- A stapler's anvil plate lies across the two walls of its lower arm, 17 mm apart. This piece ties the plate's middle to the arm's floor.
- Datum: the anvil's top face. The plate is 1.5 mm thick. The floor below is also 1.5 mm thick, and its underside lies 8.4 mm under the datum.
- Holes in both: 2.6 mm. The anvil's is countersunk at 90° to 4 mm.
- Level seat on the floor: 5.8 mm across on top. Below is a recess 5 mm across and about 0.7 mm deep.
- Paper slides over the anvil, and fingers pass under the arm, so nothing may stand proud on top or stick out noticeably below.
- Load: up to 420 N down on the anvil, 7 mm ahead of this axis, shared with the walls.
- Quantity: 100,000 a year.

A plain rivet would draw the plate down into the open channel as it was closed. I put a collar between the two sheets: 8.4 − 1.5 − 1.5 = 5.4 mm long and 5 mm across, which fits the level seat. It sets the distance and props the plate. Even if it took the whole 420 N, the collar would see only 21 MPa.

From each end of the collar a 2.4 mm tenon passes through its sheet. The upper one is spread into the countersink and ends flush, so paper slides over it. The lower one is closed to a low head, 3.8 mm across and 0.7 mm high, which the recess takes up.

The metal must spread cold at both ends without cracking, so I choose soft C10C wire, cold headed and nickel plated.

The model, in FreeCAD:

```python
"""Anvil rivet."""

import FreeCAD as App
import Part
from FreeCAD import Vector

ANVIL_RIVET_D, ANVIL_SINK_D, COLLAR_D = 2.4, 4, 5  # both ends are riveted against its collar
MAG_BOTTOM = -10
ARM_T = 1.5
ANVIL_T = 1.5
PAD_Z = -18.4  # a level pad in the floor, for the anvil's rivet


def closing_head(shank):
    """The low head that is formed on a shank after fitting."""
    head = Part.makeCylinder(0.8 * shank, 0.3 * shank, Vector(0, 0, -0.3 * shank))
    bottom = min(head.Faces, key=lambda face: face.CenterOfMass.z)
    return head.makeFillet(0.25 * shank, bottom.Edges)


length = MAG_BOTTOM - PAD_Z
sink_depth = (ANVIL_SINK_D - ANVIL_RIVET_D) / 2

sink = Part.makeCone(
    ANVIL_RIVET_D / 2, ANVIL_SINK_D / 2, sink_depth, Vector(0, 0, -sink_depth)
)
shank = Part.makeCylinder(ANVIL_RIVET_D / 2, length, Vector(0, 0, -length))
collar = Part.makeCylinder(
    COLLAR_D / 2, length - ANVIL_T - ARM_T, Vector(0, 0, -length + ARM_T)
)
head = closing_head(ANVIL_RIVET_D).translated(Vector(0, 0, -length))

result = shank.multiFuse([sink, collar, head]).removeSplitter()
Part.show(result)
```
